This lid covers the dust bin in the top of a robot vacuum cleaner. Origin on the floor under the robot's centre, y to the nose, z up, in mm.
- Opening in the fixed cover: tangent arcs, front at y 66 (R 160.6), rear at y −100 (R 146.6), corners R 66.6. Its top edge is rounded R 1. Lid and cover share a sphere of R 2,100, its top at z 79.
- Pivot line at y 77, z 72.6, under the cover. Two saddles at x ±18, with 3.7 wide grooves each side of a 20.6 gap; the deck below is open from y 56 to 81.
- It opens 100 degrees, then leans on blocks 7 to 12 behind the pivot line.
- A bought push latch at y −94.9 has a pocket 3.8 wide from z 65, narrowing to 2.3 at z 67.9. It holds 20 N, and works when the lid is pushed in 0.5 degrees, 1.5 mm at the latch, onto a ledge.
- The bin's top, at z 70.2, may rise 1 at most.
- Glossy; 30,000 a year; one slide per mould.

The pivot lies 11 mm ahead of the opening, under the fixed cover, so a straight hinge leaf would hit the cover's edge. Two goose-neck arms go round it instead. The edge curves back, so at the arms' outer sides its top corner is √(13.4² + 5.3²) = 14.4 mm from the pivot. The arms' inner radius is 15.6, which leaves their curved part 1.2. The web that ties each arm to the lid's edge comes closer: at the arm's inner side its front face passes 12.25 from the pivot. A sharp corner there, at √(11.15² + 5.35²) = 12.37, would catch it. Rounded R 1, the cover's edge reaches only √(10.15² + 4.32²) + 1 = 12.03, which leaves 0.2.

I mould lid, arms and strike as one piece in ABS and lacquer the show side. The skin is 2.5 mm thick, and its outline leaves a 1.1 mm gap all round. The arms are 4.2 thick and 20 wide at the pivot, with 3.5 mm pins. Their sides lean 3.5 degrees, so the mould's halves can shut on them. A straight stem below each pivot meets the stop.

Solid roots, 4.1 thick, would sink and show through the lacquer: under a 2.5 skin, gloss stands about 0.6 of the skin, or 1.5. So the arms' backs are grooved from below, up to the skin, which leaves each a 1.5 front wall and four 1.5 ribs. The ribs reach back to y 57, within the deck's opening. A 5 N push on the open lid's far edge, 160 from the roots, loads each with 5 x 160 / 2 = 400 Nmm. Their weakest section has a modulus of about 26 mm³: 400 / 26 = 15 MPa, where ABS yields at about 40.

The strike has a 3.4 mm head on a 2.2 x 2.8 neck: 20 / 6.2 = 3 MPa. Its undercut uses the one slide. The neck, too, would show if it met the skin at 2.2. So from z 71 up, clear of the latch's jaws, it is thinned to 1.5 x 2.8: 20 / 4.2 = 4.8 MPa. The same slide forms this. A cross rib ends at z 71.1, 0.9 above the bin. Pushing the lid in brings it down 0.8, which leaves 0.1.

The model, in FreeCAD:

```python
"""Lid. Oval lid with two goose-neck arms and a strike. Logo and finger mark are printed."""

import math
import FreeCAD as App
import Part
from FreeCAD import Vector

DRAFT = 0.6  # degrees
SHUT_OFF = 3.5  # degrees: the lean of an edge along which the mould's halves shut on each other
SIDES = (-1, 1)  # left, right
DECK_Z = 70.4
CROWN_Z, CROWN_R, SKIN = 79, 2100, 2.5  # panel and lid lie on one sphere
LID_OVAL = (65.5, 160, -99.5, 146, 66)
LID_GAP = 1.1
LID_EDGE_R = 0.8
PUSH_WALL_Z = 60
HINGE_X, HINGE_Y, HINGE_Z, HINGE_W, HINGE_PIN = 18, 77, 72.6, 20, 3.5
NECK_IN, NECK_OUT, NECK_STEM = 15.6, 19.8, (-0.5, 3.6)  # the stem's faces lie behind and ahead of the pivot
CATCH_Y = -94.9
STRIKE_Z = 65
STRIKE_PAD_Z = 74
CHIMNEY = (-35, 35, -16, -4)
BIN_Z = (14, 68.4)
X_AXIS, Z_AXIS = Vector(1, 0, 0), Vector(0, 0, 1)


def polar(r, degrees, centre=(0, 0)):
    return centre[0] + r * math.cos(math.radians(degrees)), centre[1] + r * math.sin(math.radians(degrees))


def pad(x0, x1, y0, y1, z):
    """A rectangle between its edges, at height z."""
    return Part.makePolygon([Vector(x0, y0, z), Vector(x1, y0, z), Vector(x1, y1, z), Vector(x0, y1, z), Vector(x0, y0, z)])


def oval(sizes, grow=0, z=0):
    """Four tangent arcs: front, rear and two corners, offset by grow, at height z."""
    front, front_r, rear, rear_r, corner_r = sizes
    a, b = front - front_r, rear + rear_r
    y = ((front_r - corner_r) ** 2 - (rear_r - corner_r) ** 2 + b * b - a * a) / (2 * (b - a))
    x = math.sqrt((front_r - corner_r) ** 2 - (y - a) ** 2)
    turns = [math.degrees(math.atan2(y - c, x)) for c in (a, b)]
    (x0, y0), (xm, ym), (x1, y1) = (polar(corner_r + grow, t, (x, y)) for t in (turns[0], sum(turns) / 2, turns[1]))
    arcs = [
        ((x0, y0), (0, front + grow), (-x0, y0)),
        ((-x0, y0), (-xm, ym), (-x1, y1)),
        ((-x1, y1), (0, rear - grow), (x1, y1)),
        ((x1, y1), (xm, ym), (x0, y0)),
    ]
    return Part.Wire([Part.Arc(*[Vector(px, py, z) for px, py in arc]).toShape() for arc in arcs])


def section(*points):
    """A closed outline in (x, z); a pair of points in place of one is an arc through the first to the second."""
    edges, last = [], points[0]
    for point in (*points[1:], points[0]):
        if isinstance(point[0], tuple):
            edges.append(Part.Arc(*[Vector(x, 0, z) for x, z in (last, *point)]).toShape())
            last = point[1]
        elif point != last:
            edges.append(Part.LineSegment(Vector(last[0], 0, last[1]), Vector(point[0], 0, point[1])).toShape())
            last = point
    return Part.Face(Part.Wire(edges))


def rise(x0, x1, y0, y1, z0, z1, draft=DRAFT):
    """A block from z0 to z1, narrowing by the draft on the way."""
    inset = abs(z1 - z0) * math.tan(math.radians(draft))
    return Part.makeLoft([pad(x0, x1, y0, y1, z0), pad(x0 + inset, x1 - inset, y0 + inset, y1 - inset, z1)], True, True)


def plate(outline, height):
    """Extrudes the outline straight up."""
    return Part.Face(outline).extrude(Vector(0, 0, height))


def crown(below=0):
    """Section of all that lies under the crown, or under a sphere so much lower."""
    arc = [polar(CROWN_R - below, 90 - turn, (0, CROWN_Z - CROWN_R)) for turn in (2.5, 5)]
    return section((0, 40), (0, CROWN_Z - below), tuple(arc), (arc[1][0], 40))


def under_crown(below=0):
    outline = crown(below).rotated(Vector(0, 0, 0), Z_AXIS, -70)
    return outline.revolve(Vector(0, 0, 0), Z_AXIS, 360)


def neck_slab(side):
    """The tapered slice in which a hinge arm lies; it has the arm's width at the pivot."""
    width = HINGE_W + 2 * (CROWN_Z - HINGE_Z) * math.tan(math.radians(SHUT_OFF))
    x = side * HINGE_X
    return rise(x - width / 2, x + width / 2, HINGE_Y - 30, HINGE_Y + 30, CROWN_Z, HINGE_Z - NECK_OUT - 1, SHUT_OFF)


rear, front = NECK_STEM
neck = section((-NECK_OUT - 0.1, 4.4), (-NECK_OUT, 0), (polar(NECK_OUT, 225), (0, -NECK_OUT)), (front - 1.2, -NECK_OUT), (front - 0.2, 1 - NECK_OUT), (front, 0),
               (((rear + front) / 2, (front - rear) / 2), (rear, 0)), (rear - 0.19, -NECK_IN), (polar(NECK_IN, 225), (-NECK_IN, 0)), (-NECK_IN, 4.4))
neck = neck.rotated(Vector(0, 0, 0), Z_AXIS, 90)  # into the (y, z) plane

rib = plate(oval(LID_OVAL, -9, DECK_Z), CROWN_Z - DECK_Z)
rib = rib.cut([
    plate(oval(LID_OVAL, -10.2, DECK_Z - 1), CROWN_Z - DECK_Z + 2),
    Part.makeBox(80, 80, 20, Vector(-40, 0, DECK_Z - 1)),
    Part.makeBox(16, 120, 20, Vector(-8, -120, DECK_Z - 1)),
])
rib = rib.cut(under_crown(SKIN + 1.6))
chimney_y = sum(CHIMNEY[2:]) / 2
ribs = [rib, rise(-20, 20, chimney_y - 0.8, chimney_y + 0.8, CROWN_Z, BIN_Z[1] + 2.7)]  # keeps the bin from riding up
for x in (s * HINGE_X + t * 7 for s in SIDES for t in SIDES):
    ribs.append(rise(x - 0.75, x + 0.75, 15, HINGE_Y - NECK_IN, CROWN_Z, DECK_Z + 1.5))  # ends inside a rib of the arm

# from below, up to the skin: each arm's root keeps a front wall and four ribs, 1.5 thick at the skin, so that no sink marks show
groove_z = PUSH_WALL_Z - 5
groove_inset = (CROWN_Z - groove_z) * math.tan(math.radians(DRAFT))
grooves = Part.makeLoft([
    oval(LID_OVAL, -LID_GAP / 2 - 1.3, groove_z),
    oval(LID_OVAL, -LID_GAP / 2 - 1.3 - groove_inset, CROWN_Z),
], True, True)
grooves = grooves.cut([
    rise(x - 0.8, x + 0.8, 40, 80, CROWN_Z, groove_z)
    for x in (s * HINGE_X + t * 7 / 3 for s in SIDES for t in (-3, -1, 1, 3))
])

arms = []
for s in SIDES:
    start = Vector(s * HINGE_X - HINGE_W, HINGE_Y, HINGE_Z)
    arm = Part.makeCylinder(NECK_IN + 1, 2 * HINGE_W, start, X_AXIS)
    arm = arm.common(plate(oval(LID_OVAL, -LID_GAP / 2, PUSH_WALL_Z), CROWN_Z - PUSH_WALL_Z))  # web under the lid's edge
    arm = arm.fuse(neck.translated(start).extrude(Vector(2 * HINGE_W, 0, 0)))
    arm = arm.common(neck_slab(s))
    arm = arm.cut(grooves)
    pins = [
        Part.makeCylinder(HINGE_PIN / 2, 3.3, Vector(s * HINGE_X + t * (HINGE_W / 2 - 0.5), HINGE_Y, HINGE_Z), Vector(t, 0, 0))
        for t in SIDES
    ]
    arms.append(arm.fuse(pins))

strike = [(0.6, 0), (1.7, 1.8), (1.7, 2.6), (1.1, 2.8), (1.1, 5.6), (0.75, 6), (0.75, 12)]  # thinned above the latch's jaws, so that no sink mark shows
catch = section(*strike, *[(-x, z) for x, z in strike[::-1]])
catch = catch.translated(Vector(0, CATCH_Y - 1.4, STRIKE_Z)).extrude(Vector(0, 2.8, 0))
strike_pad = plate(pad(-4.2, 4.2, LID_OVAL[2] + 1, CATCH_Y + 2, STRIKE_PAD_Z), CROWN_Z - STRIKE_PAD_Z)

lid = plate(oval(LID_OVAL, -LID_GAP / 2, DECK_Z), CROWN_Z + 1 - DECK_Z)
lid = lid.cut(under_crown(SKIN))
lid = lid.fuse([*ribs, *arms, catch, strike_pad]).removeSplitter()
lid = lid.common(under_crown())

# the rim of the crown: both ends on the sphere, away from its top
crown_centre = Vector(0, 0, CROWN_Z - CROWN_R)
rim = [
    e for e in lid.Edges
    if all(abs(v.Point.distanceToPoint(crown_centre) - CROWN_R) < 0.01 and v.Z < CROWN_Z - 0.5 for v in e.Vertexes)
]
lid = lid.makeFillet(LID_EDGE_R, rim)

result = lid
Part.show(result)
```
